Holds one motor at an arm's end on a brick-built quadcopter. Datum: shaft axis; z = 0 at the upper arm plate's underside; x outward.

- Arm: lower-plate studs (4.8 mm, 3.2 high) rise from z = -3.9 at x = -10 and -18; matching 4.78 mm sockets above z = 0. Both plates end at x = -6.1, the frame at x = -22.1.
- Motor: can 7 x 20 mm, front face at z = 15, pushed in by hand from above. Torque 2.4 mN m peak, lift 0.3 N, heat 1.8 W.
- Its leads' plug, 4.2 x 3.4 mm, passes out below.
- Cap: rim at z = 8, bore radius 4.83, to be guided on; air enters its windows. Two loops at ±y, 3.4 mm wide inside, bar top at z = 6.2, inner radius 5.87.
- Shield the can's +y side.
- A guard's 3 x 2 mm hook goes in on the outer side.
- Recognisable by touch as anticlockwise.
- 200,000 a year.

Heat and grip pull against each other: a close bore would hold the can but stifle it. I mould the cup in ABS with an 8.9 mm bore, at least 0.8 mm clear of the can after draft, and let three ribs at 6.92 mm do the holding. Two stand 60 degrees apart opposite the third, so the cup springs oval as the can goes in. Two ribs carry a ledge at z = -5 for its foot.

Air comes down the open side and leaves through the half-open floor, which also passes the plug. Each half of the bore is cored from its own end, so the tool needs no slides, only a stepped parting.

On the +y side a half wall rises to z = 14.2. At 4.58 mm radius it shields the can and guides the cap. Barbs reach 6.2 mm, catching the loops by 0.33 mm.

The tongue is a two-stud plate 3.9 mm thick. A rounded eye takes the hook, and two pips underneath mean anticlockwise.

The part in CadQuery (millimetres):

```python
"""Pod left."""

import math
import cadquery as cq

DRAFT = 0.6
GRIP = 0.02  # finished interference on ribs, for fits that part by hand; a rib is a groove in the steel, cut shallow and deepened to this after trial shots
PIP_R, PIP_H, PIP_PITCH = 0.5, 0.2, 1.5  # on the undersides of blades, pods and lid: one pip for clockwise, two for anticlockwise
PITCH = 8
WIDTH = 7.8
PLATE = 3.9
STUD_D = 4.8
STUD_H = 3.2
STUD_LEAD = 0.3  # lead-in
STUD_CORE_D, STUD_CAP = 2.6, 1.2  # studs are cored from below
GATE_D, GATE_DISH_D, GATE_DISH = 1, 2, 0.3
SOCKET = STUD_D - GRIP
POCKET = 2.95
BRICK_WALL, BRICK_RIB = 1.15, 1
POCKET_W = WIDTH - 2 * BRICK_WALL
PIN_D, PIN_BORE = PITCH - SOCKET, 1.4  # hollow pins between the sockets
MOTOR_D = 7
MOTOR_L = 20
POD_R, POD_BELOW, POD_RIM = 5.6, 8, 8
POD_REACH = 10  # from the tongue's last stud to the shaft
MOTOR_TOP = 15
POD_BORE_R = 4.45  # the propeller's wash comes in by the cap's windows, passes down the can and leaves by the floor
POD_FLOOR, POD_SHELF, POD_LEDGE = 1.2, 1.2, 0.5
MOTOR_GRIP = 0.08  # interference on the can, which only the ribs keep from turning, also when the pod is hot
POD_SEAT_R, POD_RIB, POD_RIB_TOP, POD_LEAD = (MOTOR_D - MOTOR_GRIP) / 2, 1.1, 6, 0.8
POD_RIB_ANGLES = (90, 240, 300)  # two stand close together, so that the cup springs oval and takes the can by hand
POD_PIPS = (0, -4.4, -POD_BELOW)
LEAD_SLOT = (5.4, 3.6)  # passes the motor's plug
HALF_WALL_R, HALF_WALL_H = 4.58, 6.2  # slimmed to go inside the cap
HALF_WALL_PLAY = 0.1  # round the can
BARB_W, BARB_H, BARB_OUT, BARB_LAND = 3.2, 1.5, 0.6, 0.4  # catches the loop by 0.33
POD_PARTING = POD_RIM - BARB_H
EYE_W, EYE_R, EYE_H, EYE_BAR, EYE_ROUND = 6.2, 9.5, 1.5, 1.15, 0.35
SHUT_OFF = 3  # where steel meets steel


def row(count):
    return [(k - (count - 1) / 2) * PITCH for k in range(count)]


def lean(height, angle=DRAFT):
    return height * math.tan(math.radians(angle))


def cone(bottom, top, height, z=0):
    """Stands on z, given by its radii."""
    return cq.Workplane(obj=cq.Solid.makeCone(bottom, top, height, cq.Vector(0, 0, z)))


def turned(section):
    """A section of (radius, z) points, revolved about the z axis."""
    return cq.Workplane("XZ").polyline(section).close().revolve(360, (0, 0, 0), (0, 1, 0))


def stud(diameter=STUD_D):
    return cq.Workplane("XY").circle(diameter / 2).extrude(STUD_H).faces(">Z").edges().chamfer(STUD_LEAD)


def stud_core():
    """From the pocket's roof: room for the tip of the stud below, and the core of the stud above."""
    tip = STUD_H - POCKET + 0.05
    return cone(SOCKET / 2 - 0.01, SOCKET / 2 - 0.01 - tip, tip).union(
        cone(STUD_CORE_D / 2, STUD_CORE_D / 2 - 0.1, PLATE + STUD_H - STUD_CAP - POCKET)
    )


def gate_dish():
    """The dish round a pin gate, below a stud's top."""
    return cq.Workplane("XY").circle(GATE_DISH_D / 2).circle(GATE_D / 2).extrude(-GATE_DISH)


def pips(count):
    """Stand out below z = 0, in a row along x."""
    return cq.Workplane("XY", origin=(0, 0, PIP_R - PIP_H)).rarray(PIP_PITCH, 1, count, 1).sphere(PIP_R)


def row_clutch(count):
    """What grips the studs in a pocket: hollow pins between them, and ribs on the walls."""
    xs = row(count)
    studs = [(x, 0) for x in xs]
    ends = [(xs[0] - SOCKET / 2, 0), (xs[-1] + SOCKET / 2, 0)]
    side_ribs = cq.Workplane("XY").pushPoints(studs).rect(BRICK_RIB, 2 * SOCKET).extrude(POCKET)
    end_ribs = cq.Workplane("XY").pushPoints(ends).rect(SOCKET, BRICK_RIB).extrude(POCKET)
    sockets = cq.Workplane("XY").pushPoints(studs).circle(SOCKET / 2).extrude(POCKET)
    pins = (
        cq.Workplane("XY")
        .pushPoints([(x, 0) for x in row(count - 1)])
        .circle(PIN_D / 2)
        .circle(PIN_BORE / 2)
        .extrude(POCKET)
    )
    return side_ribs.union(end_ribs).cut(sockets).union(pins)


TONGUE_END = -(POD_REACH + PITCH + WIDTH / 2)


def over_tongue():
    """The room above the tongue, where the pod's parting steps down and its wall leans the other way."""
    flare = lean(POD_PARTING, SHUT_OFF)
    return (
        cq.Workplane("YZ")
        .polyline([(-WIDTH / 2, 0), (WIDTH / 2, 0), (WIDTH / 2 + flare, POD_PARTING), (-WIDTH / 2 - flare, POD_PARTING)])
        .close()
        .extrude(2 * TONGUE_END)
    )


def half_wall_side():
    """All that lies beyond the half wall's ends, where the bore's two cores meet."""
    split = cq.Plane(origin=(0, 0, POD_RIM), xDir=(1, 0, 0), normal=(0, 1, -lean(1, SHUT_OFF)))
    return cq.Workplane(split).rect(60, 60).extrude(30)


def pod_rib(section, angle, draft):
    """Its flanks are drafted toward the core that forms it."""
    height = POD_BELOW + POD_RIM
    narrow = POD_RIB / 2 - lean(height, abs(draft))
    bottom, top = (POD_RIB / 2, narrow) if draft > 0 else (narrow, POD_RIB / 2)
    flanks = (
        cq.Workplane("YZ")
        .polyline([(-bottom, -height / 2), (bottom, -height / 2), (top, height / 2), (-top, height / 2)])
        .close()
        .extrude(POD_R)
        .rotate((0, 0, 0), (0, 0, 1), angle)
    )
    return turned(section).intersect(flanks)


def pod_eye():
    """Eye for the hoop guard."""
    half, hole = EYE_W / 2, EYE_W / 2 - EYE_BAR
    hole_r, wall_r = EYE_R - EYE_BAR, POD_R + 0.2
    end = math.sqrt(EYE_R**2 - half**2)
    hole_end = math.sqrt(hole_r**2 - hole**2)
    hole_start = math.sqrt(wall_r**2 - hole**2)
    outline = (
        cq.Workplane("XY", origin=(0, 0, POD_PARTING))
        .moveTo(0, -half)
        .lineTo(end, -half)
        .threePointArc((EYE_R, 0), (end, half))
        .lineTo(0, half)
        .close()
        .extrude(-EYE_H)
        .edges("|Z")
        .edges(">X")
        .fillet(EYE_BAR * 0.8)
    )
    opening = (
        cq.Workplane("XY", origin=(0, 0, POD_PARTING))
        .moveTo(hole_start, -hole)
        .lineTo(hole_end, -hole)
        .threePointArc((hole_r, 0), (hole_end, hole))
        .lineTo(hole_start, hole)
        .threePointArc((wall_r, 0), (hole_start, -hole))
        .close()
        .extrude(-EYE_H)
    )
    return outline.cut(opening).faces("|Z").edges().fillet(EYE_ROUND)


def pod_body():
    """On the shaft's axis, with x outward, the half wall toward +y and z = 0 on top of the tongue."""
    floor, foot, shelf = POD_FLOOR - POD_BELOW, MOTOR_TOP - MOTOR_L, POD_RIM - POD_SHELF
    can_room, wall = MOTOR_D / 2 + HALF_WALL_PLAY, POD_BORE_R + 0.2
    studs = (-POD_REACH, -POD_REACH - PITCH)

    # cup
    cup = turned([
        (0, -POD_BELOW),
        (POD_R - lean(POD_PARTING + POD_BELOW), -POD_BELOW),
        (POD_R, POD_PARTING),
        (POD_R - lean(BARB_H), POD_RIM),
        (0, POD_RIM),
    ]).faces("<Z").edges().fillet(0.4)
    body = cone(POD_R + lean(POD_PARTING), POD_R, POD_PARTING).intersect(over_tongue()).union(cup)

    # tongue
    tongue = (
        cq.Workplane(cq.Plane(origin=(0, 0, 0), xDir=(1, 0, 0), normal=(0, 0, -1)))
        .center(TONGUE_END / 2, 0)
        .rect(-TONGUE_END, WIDTH)
        .extrude(PLATE, taper=DRAFT)
    )
    body = body.union(tongue)
    for x in studs:
        body = body.union(stud().translate((x, 0, 0)))
    pocket_l = -TONGUE_END - BRICK_WALL
    pocket = (
        cq.Workplane("XY")
        .center(-pocket_l / 2, 0)
        .rect(pocket_l, POCKET_W)
        .extrude(POCKET)
        .cut(cq.Workplane("XY").circle(POD_R).extrude(POCKET))
        .cut(row_clutch(2).translate((sum(studs) / 2, 0, 0)))
    )
    body = body.cut(pocket.translate((0, 0, -PLATE)))
    for x in studs:
        body = body.cut(stud_core().translate((x, 0, POCKET - PLATE)))
    # the same mark as on the plates; the pod's gate is under its cup
    body = body.cut(gate_dish().translate((studs[1], 0, STUD_H)))

    # eye for the hoop guard
    body = body.union(pod_eye())

    # barbs for the cap
    barbs = turned([
        (0, POD_PARTING),
        (POD_R + BARB_OUT, POD_PARTING),
        (POD_R + BARB_OUT, POD_PARTING + BARB_LAND),
        (POD_R - 0.05, POD_RIM),
        (0, POD_RIM),
    ]).intersect(cq.Workplane("XY").box(BARB_W, 4 * POD_R, 4 * POD_RIM))
    body = body.union(barbs)

    # half wall that shields the can and pilots the cap
    half_wall = cone(HALF_WALL_R + lean(HALF_WALL_H), HALF_WALL_R, HALF_WALL_H, POD_RIM).intersect(half_wall_side())
    body = body.union(half_wall)
    body = body.cut(cone(can_room, can_room + lean(MOTOR_TOP - shelf), MOTOR_TOP - shelf, shelf))

    # air way: the open side is cored from above, down to the floor
    upper_core = cone(POD_BORE_R - lean(POD_RIM - floor), POD_BORE_R, POD_RIM - floor, floor)
    body = body.cut(upper_core.cut(half_wall_side()))
    # the side under the half wall is cored from below, and lets the air out
    lower_core = cone(POD_BORE_R, POD_BORE_R - lean(shelf + POD_BELOW), shelf + POD_BELOW, -POD_BELOW)
    body = body.cut(lower_core.intersect(half_wall_side()))
    body = body.cut(cq.Workplane("XY", origin=(0, 0, -POD_BELOW)).slot2D(*LEAD_SLOT).extrude(POD_FLOOR))

    # three ribs hold the can clear of the wall: one hangs from the shelf, two stand on the floor and carry the ledge
    hanging = [(POD_SEAT_R, foot), (wall, foot), (wall, shelf + POD_LEAD), (can_room + 0.1, shelf + POD_LEAD), (POD_SEAT_R, shelf)]
    standing = [(POD_SEAT_R - POD_LEDGE, floor), (wall, floor), (wall, POD_RIB_TOP + POD_LEAD), (POD_SEAT_R, POD_RIB_TOP - POD_LEAD), (POD_SEAT_R, foot), (POD_SEAT_R - POD_LEDGE, foot)]
    body = body.union(pod_rib(hanging, POD_RIB_ANGLES[0], -DRAFT))
    for angle in POD_RIB_ANGLES[1:]:
        body = body.union(pod_rib(standing, angle, DRAFT))
    return body


result = pod_body().union(pips(2).translate(POD_PIPS))
```
